The sealed video housing of a waterproof drone has a flat on each side, and one of them has a small cable port. The same cover closes both. Positions in mm from the middle of the flat: x across, y aft.

- Flat: 21.9 wide, between rails 1.2 high, and 15 long.
- Blind M1.6 threads at (-8, 1) and (8, 1).
- Port on one side: 3 mm in diameter, at (3.4, 1.5). Its O-ring, 4 × 1 mm, lies in a seat 0.8 deep and pushes back with about 15 N when the cover touches the housing.
- It must stay tight at 1 m of water, salt too.
- 2,000 a year.

Whatever the cover bends outward is lost from the O-ring's 0.2 mm squeeze, so stiffness between the screws sets its thickness. In 1.2 mm aluminium, 15 N in the middle of the 16 mm span bends it 0.012 mm, or 6% of the squeeze. The same thickness brings it flush with the rails.

It is a flat piece, so I laser-cut it from 5052-H32, a sheet alloy that stands salt water, and anodise it. At 21.8 × 14.6 mm with 1 mm corners it drops between the rails.

Two 1.8 mm holes clear the M1.6 screws. They lie evenly about the middle, so one part fits both sides.

A row of eight slots, 3 × 1.2 mm, runs along the front. They end 3.2 mm ahead of the middle and so stay clear of the O-ring and the line between the screws.

The model, in CadQuery:

```python
"""Side cover. The shell's wall is closed behind its slots."""

import cadquery as cq

PORT_COVER_T, PORT_COVER_L = 1.2, 14.6
SIDE_COVER_W = 21.8
SIDE_SCREWS = [(-8, 1), (8, 1)]  # across the cover, and aft of its middle
VENTS, VENT_PITCH, VENT_AFT = 8, 2.6, -4.7
width = SIDE_COVER_W
screws = SIDE_SCREWS
vents = True

plate = (
    cq.Workplane("XY")
    .box(width, PORT_COVER_L, PORT_COVER_T, centered=(True, True, False))
    .edges("|Z")
    .fillet(1)
    .faces(">Z")
    .workplane()
    .pushPoints(screws)
    .hole(1.8)
)
if vents:
    plate = (
        plate.faces(">Z")
        .workplane(origin=(0, VENT_AFT, PORT_COVER_T))
        .rarray(VENT_PITCH, 1, VENTS, 1)
        .slot2D(3, 1.2, 90)
        .cutThruAll()
    )

result = plate
```
